- The part belongs to a display that shines through a mower's hood: 77 white LEDs, 11 along and 7 across, at a pitch of 11 mm. Each must show as its own square, with no light in its neighbours.
- Datum: the board's upper face, at the middle of the LED grid.
- Above: a clear cover. Its inner face slopes, from about 10 mm over the board at the front end of the grid to about 22 mm at the rear, and bows slightly across.
- The cover is 1.5 mm thick. The hood floats 2.6 mm above it, and is 1.5 mm thick there.
- The cover's four bosses come down to the board at (±59, ±46.5), 6.4 mm across. They can also locate this part. Allow for shrinkage of both mouldings.
- Inside the cover there is room for 129 x 107 mm.
- No load but vibration; sealed in, warmed by sun and LEDs.
- One per mower, 40,000 a year.

Light leaks wherever a wall stops short, so this is a grid of 77 cells that stands on the board and follows the cover's slope to within 0.1 mm. That makes it about 10 mm high in front and 22 mm at the rear.

I mould it in black PC-ABS, which blocks light and stays stable in the heat. The cells narrow upward by 0.6° a side, so the cores pull out on the board's side. The walls between them are about 1.2 mm at the board and 1.4 to 1.7 mm at the top.

Walls alone don't keep the squares apart. Above them the light crosses 1.5 mm of cover and 2.6 mm of air, and spreads on the way: from an LED in a front cell, 11 mm high and open at the top, it would meet the hood up to about 6.3 mm from the cell's middle, 0.8 mm past the line to the next cell (at the rear, about up to the line). So each cell has a roof, 1 to 2 mm thick, with a square window, 6.5 mm wide in front and, by the draft, 6.3 mm at the rear. That brings the 6.3 mm down to 4.3 mm, and leaves 1.2 mm before the line for the LED's own width.

The block measures 123 x 79 mm. The cover's bosses stand outside it, so four low eyes reach out to them, each tied to the block by a short rib. Their holes leave about 0.4 mm all round for the shrinkage. No screws are needed: board and cover trap the part between them.

The model, in CadQuery:

```python
"""Matrix baffle, drawn where it sits in the mower: the brief's datum lies at (-140, 0, 258.1), z points up, and the front is toward -x."""

import math
import cadquery as cq

WALL = 3
DRAFT = 1                      # degrees, where nothing else is said
RIB_COVE = 0.8
BOARD = 1.6
SMALL = (2.9, 2.3, 9, 6.4, 3.3)
ROOF = [(-500, 221, 106, 217, 0.42), (-440, 233, 123, 228, 0.42), (-380, 245, 139, 238, 0.41), (-320, 256, 152, 247, 0.37),
        (-260, 266, 163, 254, 0.42), (-200, 274, 172, 260, 0.46), (-140, 281, 180, 266, 0.45), (-80, 286, 187, 272, 0.37),
        (-20, 288, 190, 276, 0.28), (40, 284, 186, 273, 0.30), (100, 274, 177, 262, 0.33), (160, 255, 166, 242, 0.34), (220, 228, 160, 214, 0.34)]
CREASE_BLEND = 8
MATRIX_BOARD = (128, 106, [(x, y) for x in (-59, 59) for y in (-46.5, 46.5)])
MATRIX_AT = (-140, 0, 256.5)
MATRIX_CELLS, MATRIX_PITCH, MATRIX_GAP, MATRIX_WALL = (11, 7), 11, 2.6, 1.5      # the gap lets the hood float over the display


def tan(degrees):
    return math.tan(math.radians(degrees))


def inset(corners, d):
    """The counterclockwise polygon with each side moved inward by d."""
    p = [cq.Vector(*c) for c in corners]
    normals = [cq.Vector(0, 0, 1).cross((b - a).normalized()) for a, b in zip(p, p[1:] + p[:1])]
    return [q + (n + m) * (d / (1 + n.dot(m))) for q, n, m in zip(p, normals[-1:] + normals, normals)]


def pad(length, width, root, tip, r=0, draft=0.6):
    """A drafted block, length x width at height root, that narrows toward height tip; the corner radii follow."""

    def outline(z, d):
        sketch = cq.Sketch().rect(length - 2 * d, width - 2 * d)
        if r:
            sketch = sketch.vertices().fillet(r - d)
        return sketch.moved(cq.Location(cq.Vector(0, 0, z)))

    return cq.Workplane("XY").placeSketch(outline(root, 0), outline(tip, (tip - root) * tan(draft))).loft(ruled=True)


def peg(d, root, tip, draft=DRAFT):
    """A drafted round boss or core pin: d across at height root, narrowing toward height tip."""
    h = abs(tip - root)
    return cq.Workplane(obj=cq.Solid.makeCone(
        d / 2, d / 2 - h * tan(draft), h, cq.Vector(0, 0, root), cq.Vector(0, 0, math.copysign(1, tip - root))))


def placed(body, points):
    """A copy of the body at each point of a workplane."""
    return points.eachpoint(lambda loc: body.val().moved(loc))


def roof(d=0):
    """All that lies under the roof's surface, d further in."""

    def toward(p, q):
        return p + (q - p).normalized() * CREASE_BLEND

    wires = []
    for x, crown, y, z, fall in ROOF:
        eave = z - fall * (270 - y)
        section = [(-270, 90), (270, 90), (270, eave), (y, z), (0, 2 * crown - z - 1), (-y, z), (-270, eave)]
        foot0, foot1, eave1, crease1, top, crease0, eave0 = inset(section, d)
        wires.append(
            cq.Workplane("YZ", origin=(x, 0, 0))
            .polyline([foot0, foot1, eave1, toward(crease1, eave1)])
            .bezier([crease1, toward(crease1, top)], includeCurrent=True)
            .bezier([top, toward(crease0, top)], includeCurrent=True)
            .bezier([crease0, toward(crease0, eave0)], includeCurrent=True)
            .lineTo(eave0.x, eave0.y)
            .close()
            .val()
        )
    return cq.Workplane(obj=cq.Solid.makeLoft(wires))


MATRIX_TOP = WALL / 2 + MATRIX_GAP      # under the roof's surface
BAFFLE_HOLE = SMALL[3] + 1              # round the cover's bosses, with room for the shrinkage of both
BAFFLE_ROOF, BAFFLE_WINDOW = 1, 6.5     # over each cell, the roof at its thinnest: they keep its light off the next square on the hood

(long, wide), cell, foot = (n * MATRIX_PITCH / 2 + 1 for n in MATRIX_CELLS), MATRIX_PITCH / 2 - 0.6, MATRIX_AT[2] + BOARD
board = cq.Workplane("XY", origin=(MATRIX_AT[0], MATRIX_AT[1], 0))
screws = board.pushPoints(MATRIX_BOARD[2])
spots = board.rarray(MATRIX_PITCH, MATRIX_PITCH, *MATRIX_CELLS)

# The cells' ceiling is flat across, and lies 0.5 lower for the cover's bow
ceiling = (
    cq.Workplane("XZ")
    .polyline([(x, crown - MATRIX_TOP - MATRIX_WALL - 0.1 - BAFFLE_ROOF - 0.5) for x, crown, *_ in ROOF] + [(ROOF[-1][0], 90), (ROOF[0][0], 90)])
    .close()
    .extrude(300, both=True)
)

# Ribs tie the screws' bosses to the long walls
rib_ends = wide - 0.8, MATRIX_BOARD[2][-1][1]
rib = pad(1.6, rib_ends[1] - rib_ends[0], foot, foot + 2.5)
ribs = board.pushPoints([(x, math.copysign(sum(rib_ends) / 2, y)) for x, y in MATRIX_BOARD[2]])

# Cells and their windows, both cored from the board's side; the windows have their size at the front, 10 over the board
cells = ceiling.intersect(placed(pad(2 * cell, 2 * cell, foot - 1, 282, RIB_COVE + 0.3), spots))
windows = placed(pad(BAFFLE_WINDOW + 0.2, BAFFLE_WINDOW + 0.2, foot + 1, 286), spots)

baffle = (
    placed(pad(2 * long, 2 * wide, foot, 285, 2.4), board)
    .union(placed(peg(BAFFLE_HOLE + 3.4, foot, foot + 3), screws))
    .union(placed(rib, ribs))
    .cut(cells)
    .cut(windows)
    .cut(placed(peg(BAFFLE_HOLE, foot + 4, foot - 1), screws))
    .intersect(roof(MATRIX_TOP + MATRIX_WALL + 0.1))      # last, as every cut through this curved top is slow
)

result = baffle
```
